- Carries one finger of an O-ring gripper and slides 6 mm outward; 1,200 a year. Datum: gripper axis and slot floor (Z 0).
- Slot: 11 wide to Z 7, then 6 wide, from radius 11.5 to 25, hard-anodised and greased.
- A hardened cone, 25° half-angle, drives it. Closed, it meets Z 0 at radius 5.4. It pushes forward with up to 92 N.
- Finger: seats at Z 14, M3 screws at radius 7.5, 13.5 and 19.5, 4 mm centring sleeves 2 mm deep at the outer two. The ring pulls inward with 50 N at Z 31.5.
- Above the inner end lies a star: underside Z 7.6, arms 2 wide at ±30°. A 4.95 mm rod stands on the axis; the next jaws are at ±60°.
- Return spring, 4 mm outside, 15.7 long when closed, bears on a fixed 2 mm pin at radius 23.2, top at Z 5.5. Pin and driver come from the front.

The finger's pull acts 31.5 mm above the floor and tips the jaw, so the foot must be long. It reaches in under the star to radius 2.7, close to the rod, and so keeps about 13 mm of guide even when fully open. Above it, the neck ends in a 60° nose at radius 5 that fits between the star's arms.

The inner end is cut to a flat 25° ramp for the cone. It slides under load, so the jaw is 16MnCr5: milled soft, case-hardened and ground on its sliding faces. Foot play is 0.06 mm. The neck has 0.2 mm, so that only the foot guides.

The spring lies in a 4.3 mm bore in the foot, low enough to pass under the finger's threads. A 2.4 mm slot in the underside lets the fixed pin stand in that bore while the jaw moves. A 2.2 mm hole from the top, over the pin when closed, is the way in for pin and driver.

CAD program (CadQuery, mm):

```python
"""Jaw. z = 0 is the floor of the T-slot."""

from math import radians, sin, tan
import cadquery as cq

OUTER_D = 50
JAWS = 6
HALF_PITCH = 180 / JAWS
DRILL_POINT = 140
COARSE = {2: 0.4, 2.5: 0.45, 3: 0.5, 4: 0.7, 5: 0.8, 6: 1}  # ISO metric pitches
TAP_RUNOUT = 2  # pitches drilled beyond a blind thread
CONE_ANGLE = 25  # half-angle
NECK_W, FOOT_W, FOOT_H = 6, 11, 7  # the T-slots
RAMP_R = 5.4
JAW_H = 14
JAW_PLAY, JAW_NECK_PLAY = 0.06, 0.2
NOSE_R = 2.5  # round the inner screw
TOE_R, TOE_ROUND = 2.7, 2.1  # the foot reaches in under the star, up to the rod
JAW_HOLE_PITCH = 6
JAW_HOLES = [7.5 + JAW_HOLE_PITCH * k for k in range(3)]
JAW_THREAD_DEPTH = 6.3
SLEEVE_D = 4
SLEEVE_SEAT = 2
JAW_BORE_D, JAW_BORE_H, JAW_BORE_FLOOR_R = 4.3, 3.6, 6.5
SPRING_PIN_R = 23.2
PIN_SLOT_W, PIN_SLOT_END_R = 2.4, 15.7
PIN_WAY_D, PIN_MOUTH_D, PIN_MOUTH_R, PIN_MOUTH_DEPTH = 2.2, 3.5, 22.7, 0.8  # the spring pin and its driver go in and out here
FLANK = tan(radians(HALF_PITCH))
SLOPE = tan(radians(CONE_ANGLE))


def point_length(d):
    return d / 2 / tan(radians(DRILL_POINT / 2))


def drilled_for(d, depth):
    """Depth of the core hole under a blind thread."""
    return depth + TAP_RUNOUT * COARSE[d]


def drill(d, depth):
    """A drilled hole with its point, down from the origin."""
    return (
        cq.Workplane("XZ")
        .polyline([(0, 0), (d / 2, 0), (d / 2, -depth), (0, -depth - point_length(d))])
        .close()
        .revolve(360, (0, 0, 0), (0, 1, 0))
    )


def symmetric(points):
    """A whole outline from its half above the x axis."""
    return [(x, -y) for x, y in points] + [(x, y) for x, y in reversed(points) if y]


def nose_flank(half_width, tip=JAW_HOLES[0] - NOSE_R, radius=NOSE_R):
    """Distance from the axis at which the 60 degree nose of a jaw or finger is twice that wide."""
    return tip + radius - radius / sin(radians(HALF_PITCH)) + half_width / FLANK


def nosed_bar(width, height, tip=JAW_HOLES[0] - NOSE_R, radius=NOSE_R):
    """Parallel sides and a round nose, about the inner screw unless it is given."""
    apex = nose_flank(0, tip, radius)
    return (
        cq.Workplane("XY")
        .polyline(symmetric([(apex, 0), (nose_flank(width / 2, tip, radius), width / 2), (OUTER_D, width / 2)]))
        .close()
        .extrude(height)
        .edges("|Z")
        .edges("<X")
        .fillet(radius)
    )


jaw = (
    nosed_bar(FOOT_W - JAW_PLAY, FOOT_H - JAW_PLAY, TOE_R, TOE_ROUND)
    .union(nosed_bar(NECK_W - JAW_NECK_PLAY, JAW_H))
    .intersect(cq.Workplane("XY").circle(OUTER_D / 2).extrude(JAW_H))
)

# the ramp that rides on the cone
ramp = (
    cq.Workplane("XZ")
    .polyline([(0, 0), (RAMP_R, 0), (0, RAMP_R / SLOPE)])
    .close()
    .extrude(FOOT_W, both=True)
)
jaw = jaw.cut(ramp)

for r in JAW_HOLES:
    jaw = jaw.cut(drill(3 - COARSE[3], drilled_for(3, JAW_THREAD_DEPTH)).translate((r, 0, JAW_H)))
jaw = (
    jaw.faces(">Z")
    .workplane(origin=(0, 0, JAW_H))
    .pushPoints([(r, 0) for r in JAW_HOLES])
    .hole(3, JAW_THREAD_DEPTH)
    .faces(">Z")
    .workplane(origin=(0, 0, JAW_H))
    .pushPoints([(r, 0) for r in JAW_HOLES[1:]])
    .hole(SLEEVE_D, SLEEVE_SEAT)
)

# Spring bore, the slot in which the pin stands, and the way in for the pin
spring_bore = (
    drill(JAW_BORE_D, OUTER_D / 2 - JAW_BORE_FLOOR_R)
    .rotate((0, 0, 0), (0, 1, 0), 90)
    .translate((OUTER_D / 2, 0, JAW_BORE_H))
)
pin_slot = (
    cq.Workplane("XY")
    .center(OUTER_D / 2, 0)
    .slot2D(OUTER_D - 2 * PIN_SLOT_END_R, PIN_SLOT_W)
    .extrude(JAW_BORE_H)
)
jaw = (
    jaw.cut(spring_bore)
    .cut(pin_slot)
    .faces(">Z")
    .workplane(origin=(SPRING_PIN_R, 0, JAW_H))
    .hole(PIN_WAY_D, JAW_H - JAW_BORE_H)
    .faces(">Z")
    .workplane(origin=(PIN_MOUTH_R, 0, JAW_H))
    .hole(PIN_MOUTH_D, PIN_MOUTH_DEPTH)
)

result = jaw
```
